A robot's foot stands on beam load cells, and each beam needs free room to bend between itself and the flat sole above. The cell is 12 mm wide and is held at one end by two M3 screws 7 mm apart, the outer one 4 mm from the end; its gauge hinges begin 16 mm inward from that outer screw, and the cleat pushes up at the far end, 39 mm from the same screw. A stop touches the beam at 240 N after 0.3 mm of travel, the reading must not drift, and we need 32 of these pieces a year.

The piece only has to hold the clamped end of the beam off the sole, firmly and by a known amount. A 2 mm sheet gives the free end far more room than the 0.3 mm it travels before the stop.

It is 6061-T6. A plastic pad could creep under the screws and let the beam tilt, which would show up as a false load. At 240 N the clamp sees 240 × 35.5 = 8,520 N mm, and over a 15 × 12 mm face that is about 19 MPa at the edge, which aluminium bears easily.

The outline is 15 mm long and 12 mm wide, flush with the cell's end and sides. It stops 5 mm short of the gauge hinges, so it doesn't stiffen them. Two 3.4 mm holes pass the screws. Outline and holes are laser-cut together, and deburring finishes it.

The part in build123d (millimetres):

```python
"""Cell spacer."""

from build123d import *

SHEET = 2  # bent and light plates
CLEARANCE = {2: 2.4, 2.5: 2.9, 3: 3.4, 4: 4.5}  # ISO 273, medium
CELL_W = 12
CELL_END, CELL_HOLES = 4, (32, 39)  # from the cleat's screw


def holes(face, points, thread, d=None):
    with Locations(face), Locations(*points):
        Hole((d or CLEARANCE[thread]) / 2)


def top(z):
    return Location((0, 0, z))


with BuildPart() as spacer:
    with BuildSketch():
        with Locations((sum(CELL_HOLES) / 2, 0)):
            RectangleRounded(CELL_HOLES[1] - CELL_HOLES[0] + 2 * CELL_END, CELL_W, 1)
    extrude(amount=SHEET)
    holes(top(SHEET), [(x, 0) for x in CELL_HOLES], 3)

result = spacer.part
```
